A 130 kg strapping head runs 250 mm forward on this level support until its weight acts at the support's front edge; 30 are needed a year. From the middle of that edge (distance back, then left), two 50 mm cross tubes carry it at 310 and 1,010 with M10 bolts at ±115, and two parallel size 20 profile rails, 580 long, start at 30 and lie at ±170, with M5 screws every 60. An air cylinder pushes with up to 750 N at 635, −60 and 77 above, a strap bend hangs at the edge 6 mm over a moving lance, a valve block takes M5 screws at 810 and 910, 170, and a 10.5 kg weight can drop 700 mm onto M8 buffers at 732 and 832, 55, beside an M18 sensor at 692, 62.

Everything here hangs on one flat reference, so it is a single plate, 1,060 × 460 × 12, laser cut from S235. The cylinder's bracket and the strap bend's hanger are welded on. Welding warps a plate, so the two rail seats are milled afterwards, 20.2 wide and 1 deep, in one setting. They run out at the front edge. The rails' screws thread into the 11 mm that remain.

Three windows take out about 11 kg. The front and the middle one each leave 240 mm of width. With the head out, 1,275 N at the front edge make 395 N m over the front tube, 310 mm back. At the middle window's near edge, 60 mm further back, 395 × 640 / 700 = 361 N m are left, which makes 63 MPa; the front window sees 319 N m and 55 MPa. Stiffness is the tighter limit: the front edge sinks about 3 mm, half of the gap over the lance.

Powder coating comes last, with the seats kept bare.

The part in CadQuery (millimetres):

```python
"""Deck. From the middle of its front edge, at the underside; x runs forward, y to the left."""

import cadquery as cq

CLEAR = {4: 4.5, 5: 5.5, 6: 6.6, 8: 9, 10: 11, 12: 13.5, 14: 15.5, 16: 17.5, 20: 22}  # ISO 273, medium


def grid(us, vs):
    return [(u, v) for u in us for v in vs]


def pair(half):
    return (-half, half)


EYE_D = 18
CAB_RIGHT = -1050
CORNER_POST = 100
END_X = CAB_RIGHT - CORNER_POST / 2
WALL_Y = 40
DECK_X = (-1850, -790)
DECK_HALF = 230
DECK_T = 12
DECK_TIES = (-1800, END_X)
DECK_BOLT_Y = 115
SEAT_DEEP = 1
RAIL_SEAT_W = 20.2
GUIDEWAY_PITCH = 60
GUIDEWAY_END = 20
HEAD_RAIL_X = -1400
HEAD_RAIL_Y = 170
HEAD_RAIL_HOLES = 10
DANCER_X = -1572
DANCER_BUFFERS, DANCER_SENSOR = [(DANCER_X + x, WALL_Y + 15) for x in pair(50)], (DANCER_X + 90, WALL_Y + 22)
VALVES_AT = (-1650, 170)


def panel(u0, u1, v0, v1, radius):
    return (
        cq.Workplane("XY")
        .moveTo((u0 + u1) / 2, (v0 + v1) / 2)
        .rect(u1 - u0, v1 - v0)
        .extrude(DECK_T)
        .edges("|Z")
        .fillet(radius)
    )


def guideway_holes(count):
    return [GUIDEWAY_END + GUIDEWAY_PITCH * k for k in range(count)]


HEAD_RAIL_SCREWS = grid([HEAD_RAIL_X + x for x in guideway_holes(HEAD_RAIL_HOLES)], pair(HEAD_RAIL_Y))
VALVE_SCREWS = [(VALVES_AT[0] + x, VALVES_AT[1]) for x in pair(50)]
seats = True

x0 = DECK_X[1]
deck = panel(DECK_X[0] - x0, 0, *pair(DECK_HALF), 8)
for left, right, near, far in ((-1340, -1160, -110, 110), (-1040, -850, -110, 110), (-1750, -1480, -180, -30)):
    deck = deck.cut(panel(left - x0, right - x0, near, far, 25))

deck = (
    deck.faces(">Z")
    .workplane(origin=(0, 0, 0))
    .pushPoints([(x - x0, y) for x, y in grid(DECK_TIES, pair(DECK_BOLT_Y))])
    .hole(CLEAR[10])
    .pushPoints([(x - x0, y) for x, y in HEAD_RAIL_SCREWS + VALVE_SCREWS])
    .hole(5)
    .pushPoints([(x - x0, y) for x, y in DANCER_BUFFERS])
    .hole(8)
    .pushPoints([(DANCER_SENSOR[0] - x0, DANCER_SENSOR[1])])
    .hole(EYE_D + 0.5)
)
if seats:
    deck = deck.cut(
        cq.Workplane("XY", origin=(0, 0, DECK_T))
        .pushPoints([(0, y) for y in pair(HEAD_RAIL_Y)])
        .slot2D(2 * (x0 - HEAD_RAIL_X + 5) + RAIL_SEAT_W, RAIL_SEAT_W)
        .extrude(-SEAT_DEEP)
    )

result = deck
```
